The last piece of a robot arm: it plugs into the arm's standard coupling and offers an ISO 9409-1-50-4-M6 face to the gripper. z starts at the last module's face.

- Socket: twelve face teeth between Ø60 and Ø78, flanks leaning 30°, pitch plane z = 11.5; a Ø60 bore down to z = 4; Ø4 guide pins on Ø66 at 30° and 180°, tips at z = 19.6. In the bore six M4 screw heads, Ø7 on Ø44, stand up to z = 8.
- Screwed collar: its lip, Ø73.4 inside, runs from z = 15.5 to 22.5 and pulls down on us. It must stay on this piece, and push it off when undone. Three grips on it reach z = 28.5.
- Connector: comes in from the tool side and seats at z = 20. Ø27.9 shank, Ø30.8 rim 2 thick, 2.9 mm key at 13.8 from the axis toward +y, and a Ø34 nut behind a 4 mm wall.

It takes 19 Nm of twist, and a 2 kg tool with its centre 50 mm out. Ten a year.

One turned piece of 6061 can be both coupling half and tool face; the teeth are milled afterwards. The tool's tilt at the teeth is only 2 × 9.81 × 0.0715 = 1.4 Nm, so interfaces set the sizes.

- **Teeth.** They centre the piece and carry the twist. The band inside them, out to Ø67, is cut back to the roots so that the cutter runs out.
- **Pilot.** At Ø59.85 it has 0.15 of play and only guides. Two Ø4.2 holes receive the pins and run on to z = 20.5, clear of their tips.
- **Collar.** It pulls on a Ø78 flange. A groove at z = 23.5 holds a retaining ring 1 mm above the lip, and against that ring the collar jacks the piece out.
- **Face.** It stands at z = 33, 4.5 above the grips. The boss is Ø63 with four M6 threads 11 deep on Ø50, and a Ø6 pin hole.
- **Recess.** The standard's Ø31.5 recess goes on down to z = 20, so the Ø30.8 connector passes through it to its seat.

CAD program (CadQuery, mm):

```python
"""Tool adapter."""

import math
import cadquery as cq

SLIP = 0.03  # off the shaft of a pilot
CLIP_GROOVE = 1.1
LEAD = 0.4  # lead-in chamfer
PITCH = {2.5: 0.45, 3: 0.5, 4: 0.7, 5: 0.8, 6: 1.0, 12: 1.0}
DRILL_POINT = 140
COUPLING_H = 20
COLLAR_D = 88
MATING_Z, TEETH, TOOTH_FLANK = 11.5, 12, 30  # face teeth: pitch plane, number, lean of a flank from the axis; they centre the halves and carry torque without play
TOOTH_TIP, TOOTH_ROOT, TOOTH_BORE, TOOTH_D = 0.9, 1.1, 67, 78  # from the pitch plane; the ring that they bear on
PILOT_D, PILOT_PLAY, PILOT_TIP_Z, PLUG_BORE = 60, 0.15, 5, 57  # the pilot only guides
PLUG_FLANGE_TOP, PLUG_NECK_D = 15.5, 73
FLANGE_FLOOR = 4
GUIDE_HOLE = 4.2
GUIDE_MOUTH = 4.8
GUIDE_PCD, GUIDE_ANGLES = 66, (30, 180)  # on two teeth of the socket; uneven, so that it couples one way only
INSERT_D = 28
KEY_D = 3
KEY_AT = (0, 13.8)
TOOL_FACE_Z, TOOL_NECK_Z, TOOL_D, TOOL_RECESS_D = 33, 26, 63, 31.5  # the face stands clear of the grips
TOOL_PCD, TOOL_SCREWS, TOOL_PIN_D, TOOL_GUIDE_ROOM = 50, 4, 6, 0.5
TOOL_CLIP_Z = 23.5
TOOL_CLIP_BORE = 71


def chamfered(*corners):
    """A half section from corners (diameter, z), or (diameter, z, chamfer), as points (radius, z)."""
    points = [cq.Vector(c[0] / 2, c[1], 0) for c in corners]
    out = []
    for k, (corner, here) in enumerate(zip(corners, points)):
        sides = (points[k - 1], points[(k + 1) % len(points)])
        out += [here + (side - here).normalized() * corner[2] for side in sides] if len(corner) > 2 else [here]
    return [(round(p.x, 4), round(p.y, 4)) for p in out]


def turned(*corners):
    """The half section from these corners, revolved about the Z axis."""
    return cq.Workplane("XZ").polyline(chamfered(*corners)).close().revolve(360, (0, 0, 0), (0, 1, 0))


def polar(r, angle):
    return r * math.cos(math.radians(angle)), r * math.sin(math.radians(angle))


def circle_of(pcd, count, start=0):
    return [polar(pcd / 2, start + k * 360 / count) for k in range(count)]


def drilled_depth(m, tapped):
    return round(tapped + 2 * PITCH[m], 1)


def point_of(d):
    return d / 2 / math.tan(math.radians(DRILL_POINT / 2))


def blind_hole(d, depth):
    return turned((0, 0), (d, 0), (d, -depth), (0, -depth - point_of(d)))


def tapped_hole(m, tapped):
    """A blind thread, with the tap drill's hole and point below it."""
    core, depth = m - PITCH[m], drilled_depth(m, tapped)
    return turned((0, 0), (m, 0), (m, -tapped), (core, -tapped), (core, -depth), (0, -depth - point_of(core)))


def guide_hole(depth):
    """A blind hole from z = 0 up, countersunk at 90 degrees."""
    return turned((0, 0), (GUIDE_MOUTH, 0), (GUIDE_HOLE, (GUIDE_MOUTH - GUIDE_HOLE) / 2),
                  (GUIDE_HOLE, depth), (0, depth + point_of(GUIDE_HOLE)))


def cut_at(body, tool, points, z):
    for x, y in points:
        body = body.cut(tool.translate((x, y, z)))
    return body


GUIDE_HOLES = [polar(GUIDE_PCD / 2, a) for a in GUIDE_ANGLES]
PLUG_TIP_Z = MATING_Z - TOOTH_TIP
PLUG_ROOT_Z = MATING_Z + TOOTH_ROOT
GAP_ANGLE, FLANK_SLOPE = 180 / TEETH, math.tan(math.radians(TOOTH_FLANK))


def tooth_gap(inner):
    """One gap between face teeth, along +x from the radius inner, and up from the tips at z = 0. In the pitch plane its flanks point at the axis."""
    depth, beyond = TOOTH_TIP + TOOTH_ROOT, COLLAR_D / 4
    flank = cq.Plane(
        origin=(*polar(inner, GAP_ANGLE / 2), 0),
        xDir=(*polar(1, GAP_ANGLE / 2 + 90), 0),
        normal=(*polar(1, GAP_ANGLE / 2), 0),
    )
    half = (
        cq.Workplane(flank)
        .polyline([(-beyond, 0), (-beyond, depth), (-TOOTH_ROOT * FLANK_SLOPE, depth), (TOOTH_TIP * FLANK_SLOPE, 0)])
        .close()
        .extrude(COLLAR_D / 2 - inner)
    )
    return half.intersect(half.mirror("XZ"))


GUIDE_DEPTH = COUPLING_H - PLUG_ROOT_Z
PLUG_ROOF, PLUG_PILOT = COUPLING_H - FLANGE_FLOOR, PILOT_D - PILOT_PLAY


def plug_nose():
    """From the insert's seat, round the pilot and the flange that the collar draws down; as turned, before the teeth are milled."""
    return [(INSERT_D, COUPLING_H, 0.3), (INSERT_D, PLUG_ROOF), (PLUG_BORE, PLUG_ROOF), (PLUG_BORE, PILOT_TIP_Z), (PLUG_PILOT, PILOT_TIP_Z, 0.7), (PLUG_PILOT, PLUG_TIP_Z),
            (TOOTH_D, PLUG_TIP_Z, 0.3), (TOOTH_D, PLUG_FLANGE_TOP), (PLUG_NECK_D, PLUG_FLANGE_TOP)]


def toothed_plug(section):
    """The turned body with its teeth, and the hole for the key. The band round the pilot is cut back to the roots, so that the cutter runs out."""
    plug = turned(*section).cut(
        turned((PLUG_PILOT, PLUG_TIP_Z), (TOOTH_BORE, PLUG_TIP_Z), (TOOTH_BORE, PLUG_ROOT_Z), (PLUG_PILOT, PLUG_ROOT_Z))
    )
    gap = tooth_gap(PILOT_D / 2 + 1).translate((0, 0, PLUG_TIP_Z))
    for k in range(TEETH):
        plug = plug.cut(gap.rotate((0, 0, 0), (0, 0, 1), k * 360 / TEETH))
    key = cq.Workplane("XY", origin=(*KEY_AT, COUPLING_H)).circle(KEY_D / 2).extrude(-FLANGE_FLOOR)
    return plug.cut(key)


TOOL_HOLES, TOOL_TAPPED, TOOL_PIN, TOOL_PIN_DEPTH = circle_of(TOOL_PCD, TOOL_SCREWS, 45), 11, (TOOL_PCD / 2, 0), 7


def tool_adapter_section():
    boss, groove_top = TOOL_D - SLIP, TOOL_CLIP_Z + CLIP_GROOVE
    return [*plug_nose(), (PLUG_NECK_D, TOOL_CLIP_Z), (TOOL_CLIP_BORE, TOOL_CLIP_Z), (TOOL_CLIP_BORE, groove_top), (PLUG_NECK_D, groove_top),
            (PLUG_NECK_D, TOOL_NECK_Z, LEAD), (boss, TOOL_NECK_Z), (boss, TOOL_FACE_Z, LEAD), (TOOL_RECESS_D, TOOL_FACE_Z, LEAD), (TOOL_RECESS_D, COUPLING_H)]


def make_tool_adapter():
    adapter = toothed_plug(tool_adapter_section())
    adapter = cut_at(adapter, guide_hole(GUIDE_DEPTH + TOOL_GUIDE_ROOM), GUIDE_HOLES, PLUG_ROOT_Z)
    adapter = cut_at(adapter, tapped_hole(6, TOOL_TAPPED), TOOL_HOLES, TOOL_FACE_Z)
    return cut_at(adapter, blind_hole(TOOL_PIN_D, TOOL_PIN_DEPTH), [TOOL_PIN], TOOL_FACE_Z)


result = make_tool_adapter()
```
